In each terminal of a small circuit breaker, a screw draws this part forward to pinch a cable against the back of a fixed copper bar. Positions start at the bar's rear face and the screw's axis.

- Bar: 8 mm wide, 1.2 mm thick, with a 1.5 mm comb pin in front.
- Cable mouth: from 0.3 to 7.7 mm behind; it must be clear when open.
- Screw: M5 x 0.8, pulling with 2,800 N at 2.8 N m. With its tip on the bar, its flange lies 15.9 mm in front.
- Wires down to 1.1 mm must be gripped and mustn't slip past the bar.
- Room: 13.3 mm across, 4.2 mm from the axis toward the mouth, 4.4 mm away from it, and 10 mm behind.
- An insulating guard hooks into both sides at the mouth's end. Its hooks are 1.9 mm high and reach 2.35 mm in, starting 2.45 mm in front of the face that presses the cable. Their arms, 1.15 mm deep, run on rearward.
- 1,000,000 a year.

The 2,800 N tries to pull this frame open, so it must be a closed ring. A steel strip 2 mm thick and 8 mm wide is stamped and wrapped until its ends overlap in front. Each lap hangs from a different side, and the screw passes through both, so no weld is needed. Tapping after bending gives one continuous thread through 4 mm of steel: five turns, where a single lap has two and a half.

Inside it is 9 mm wide. The 8 mm bar leaves at most 1 mm beside it, less than the thinnest wire. The inner corners have a 1 mm radius and meet the bar's edges when the empty cage is 0.13 mm from closing, so a 1.1 mm wire is still gripped.

The inside is 11.05 mm high: 8 mm for the cable, 1.2 mm for the bar and 1.85 mm for the comb pin.

Notches at the mouth's end take the guard's hooks. The floor bends more severely than the sides stretch. Case hardening strengthens its skin, where bending stress peaks, but its set at full torque needs testing.

The model, in CadQuery:

```python
"""Cage. The origin is on the screw's axis, in the face that presses the cable: 8 mm behind the bar's rear face when open. X points to the mouth, Y forward."""

import cadquery as cq

OPENING = 8
COMB_GAP = 1.85
TERMINAL_T = 1.2
SCREW_D = 5
CAGE_T, CAGE_L, CAGE_HALF, CAGE_BEND = 2, 8, 5.5, 1
INNER_LAP = OPENING + TERMINAL_T + COMB_GAP + CAGE_T / 2
OUTER_LAP = INNER_LAP + CAGE_T + 0.05
HALF_T = CAGE_T / 2
OUTSIDE, INSIDE = CAGE_HALF + HALF_T, CAGE_HALF - HALF_T
CAGE = [
    # outside of the bent strip
    (3.7, INNER_LAP + HALF_T),
    (-OUTSIDE, INNER_LAP + HALF_T),
    (-OUTSIDE, -CAGE_T),
    (OUTSIDE, -CAGE_T),
    (OUTSIDE, OUTER_LAP + HALF_T),
    (-4.5, OUTER_LAP + HALF_T),
    # and back along its inside
    (-4.5, OUTER_LAP - HALF_T),
    (INSIDE, OUTER_LAP - HALF_T),
    (INSIDE, 0),
    (-INSIDE, 0),
    (-INSIDE, INNER_LAP - HALF_T),
    (3.7, INNER_LAP - HALF_T),
]
RELIEF_X, RELIEF_HALF, CLAW_X, CLAW_FROM, CLAW_TO = 2.8, 3.2, 1.6, 2.4, 4.4  # cut-outs in the cage's sides for the guard's claws


def is_inner_bend(edge):
    """The strip's inner corners, without the free end of the outer lap."""
    c = edge.Center()
    return abs(abs(c.z) - INSIDE) < 0.01 and (c.z > 0 or c.y < INNER_LAP)


cage = cq.Workplane("ZY").polyline(CAGE).close().extrude(CAGE_L / 2, both=True)
cage = (
    cage.edges("|X")
    .filter(lambda e: abs(e.Center().z) > OUTSIDE - 0.01)
    .fillet(CAGE_BEND + CAGE_T)
)
cage = cage.edges("|X").filter(is_inner_bend).fillet(CAGE_BEND)

relief = (
    cq.Workplane("XY")
    .workplane(offset=RELIEF_HALF)
    .polyline([
        (RELIEF_X, -2 * CAGE_T),
        (CAGE_L, -2 * CAGE_T),
        (CAGE_L, CLAW_TO),
        (CLAW_X, CLAW_TO),
        (CLAW_X, CLAW_FROM),
        (RELIEF_X, CLAW_FROM),
    ])
    .close()
    .extrude(CAGE_HALF)
)
screw_hole = (
    cq.Workplane("XZ", origin=(0, OUTER_LAP, 0))
    .circle(SCREW_D / 2)
    .extrude(2 * CAGE_T, both=True)
)

result = cage.cut(relief).cut(relief.mirror("XY")).cut(screw_hole)
```
